- Closes the back of a breaker truck's housing below its deck, and takes the forces of two opening springs and a damper.
- Datum: x to the rear from the push rods' axes, y from the truck's middle, z from the floor (mm).
- Side plates: inner faces at y ±416. Floor sheet: z 47 to 50, rear edge at x 35. Deck apron: inner face at x 111, lower edge at z 503. Six gussets end at z 506, between x 53 and 111.
- Spring brackets: M8 at y -270 and 330, z 235 and 266. Each spring pushes up with 1,900 N at x 0.
- Overtravel stop: M6 at y 30, z 236 and 252.
- Two upright ribs, 4 thick, at y ±220. The one at -220 brings in the damper's blow of 8,000 N.
- Indoors, some condensation. Hands meet the edges; the deburring tumbler takes 300 mm at most.
- 600 a year.

The panel has to close a stepped opening and hold the spring brackets close to their rods.

- **Process:** 3 mm S235, laser-cut with one bend, welded into the housing and powder-coated with it.
- **Position:** the front face stands at x 35, where the floor ends. Each spring then loads its bracket with 1,900 N x 35 mm = 67 Nm. A flat panel in line with the apron, at x 111, would make that 211 Nm.
- **Flange:** the top is bent to the rear and reaches the apron at x 111. It closes the step, and the gussets stand on it at z 506.
- **Thickness:** 3 mm. A rib spreads the damper's blow; the sheet's give at the brackets is to be tested.
- **Width:** 832 mm, to meet both side plates for welding.
- **Holes:** four of 9 mm for the M8 bolts and two of 6.6 mm for the M6.
- **Edges:** broken 0.3 mm by brush, as the sheet is too long for the tumbler.

The model, in build123d:

```python
"""Rear panel."""

import math
from build123d import *

def polar(centre, radius, angle):
    return (centre[0] + radius * math.cos(math.radians(angle)), centre[1] + radius * math.sin(math.radians(angle)))


def heading(a, b):
    return math.degrees(math.atan2(b[1] - a[1], b[0] - a[0]))


ZERO, SIDES = (0, 0), (-1, 1)
EDGE_BREAK, OPEN_HOLE = 0.3, 20  # on cut edges that a hand meets, and in holes over that size; sheets that are too large for the tumbler are brushed at the bench
HALF, SHEET, PANEL = 420, 4, 3
INNER = HALF - SHEET
PANEL_X = 38
APRON_X = 115
BASE_Z = 47
APRON_Z = 503
POLE_PITCH = 300
OPENING_OFFSET, OPENING_SCREWS = 30, (235, 266)
OPENING_Y = [s * POLE_PITCH + OPENING_OFFSET for s in SIDES]
OVERTRAVEL_SCREWS = (236, 252)


def side(y=0):
    """Sketch plane with (x, z), looking toward +y."""
    return Plane.XZ.offset(-y)


def across(x=0):
    """Sketch plane with (y, z)."""
    return Plane.YZ.offset(x)


def deflection(a, b, c):
    return (heading(b, c) - heading(a, b) + 180) % 360 - 180


def outline(corners, plane=Plane.XY):
    """A closed outline through corners (u, v) or (u, v, radius)."""
    ends = []
    for a, b, c in zip([corners[-1], *corners], corners, [*corners[1:], corners[0]]):
        radius, turn = (b[2] if len(b) > 2 else 0), deflection(a, b, c)
        back = radius * math.tan(math.radians(abs(turn) / 2))
        ends.append((polar(b, back, heading(b, a)), polar(b, back, heading(b, c)), -math.copysign(radius, turn)))
    with BuildSketch(plane) as sketch:
        with BuildLine():
            for (start, end, radius), following in zip(ends, [*ends[1:], ends[0]]):
                if radius:
                    RadiusArc(start, end, radius)
                if math.dist(end, following[0]) > 1e-6:
                    Line(end, following[0])
        make_face()
    return sketch.sketch


def sheet_faces(path, thick, radius):
    """Both faces of a strip that is folded along path, with the metal on its right."""
    first, second = [path[0]], [polar(path[0], thick, heading(*path[:2]) - 90)]
    for a, b, c in zip(path, path[1:], path[2:]):
        turn = deflection(a, b, c)
        first.append((*b, radius + thick * (turn < 0)))
        second.append((*polar(b, thick / math.cos(math.radians(turn / 2)), heading(a, b) + turn / 2 - 90), radius + thick * (turn > 0)))
    return [*first, path[-1]], [*second, polar(path[-1], thick, heading(*path[-2:]) - 90)]


def folded(path, thick, plane=Plane.XY, radius=None):
    """Section of folded sheet; the inner radius is one thickness unless given."""
    first, second = sheet_faces(path, thick, radius or thick)
    return outline(first + second[::-1], plane)


def circles(d, places=(ZERO,), plane=Plane.XY):
    with BuildSketch(plane) as sketch:
        with Locations(*places):
            Circle(d / 2)
    return sketch.sketch


def cut(sketch, depth=None):
    """Cuts right through, or to a depth along the sketch's normal."""
    extrude(sketch, amount=depth or 2000, both=depth is None, mode=Mode.SUBTRACT)


def drill(d, places=(ZERO,), plane=Plane.XY, depth=None):
    cut(circles(d, places, plane), depth)


def cut_edges(part, holes_over=OPEN_HOLE):
    """The edges of a sheet's outline, windows and larger holes, on both of its faces and round its bends."""
    faces = part.faces().sort_by(SortBy.AREA)
    skin, edges = list(faces[-2:]), []
    for face in skin:
        for edge in face.edges().filter_by(lambda edge: not edge.is_closed or 2 * edge.radius > holes_over):
            other = next(beside for beside in faces if beside != face and edge in beside.edges())
            if face.normal_at(edge @ 0.5).get_angle(other.normal_at(edge @ 0.5)) > 1:
                edges.append(edge)
            elif other not in skin:
                skin.append(other)
    return edges


brushed = True

with BuildPart() as part:
    extrude(folded([(APRON_X - SHEET, APRON_Z), (PANEL_X, APRON_Z), (PANEL_X, BASE_Z)], PANEL, side()), INNER, both=True)
    drill(9, [(y, z) for y in OPENING_Y for z in OPENING_SCREWS], across())
    drill(6.6, [(OPENING_OFFSET, z) for z in OVERTRAVEL_SCREWS], across())
    if brushed:
        chamfer(cut_edges(part), EDGE_BREAK)

result = part.part
```
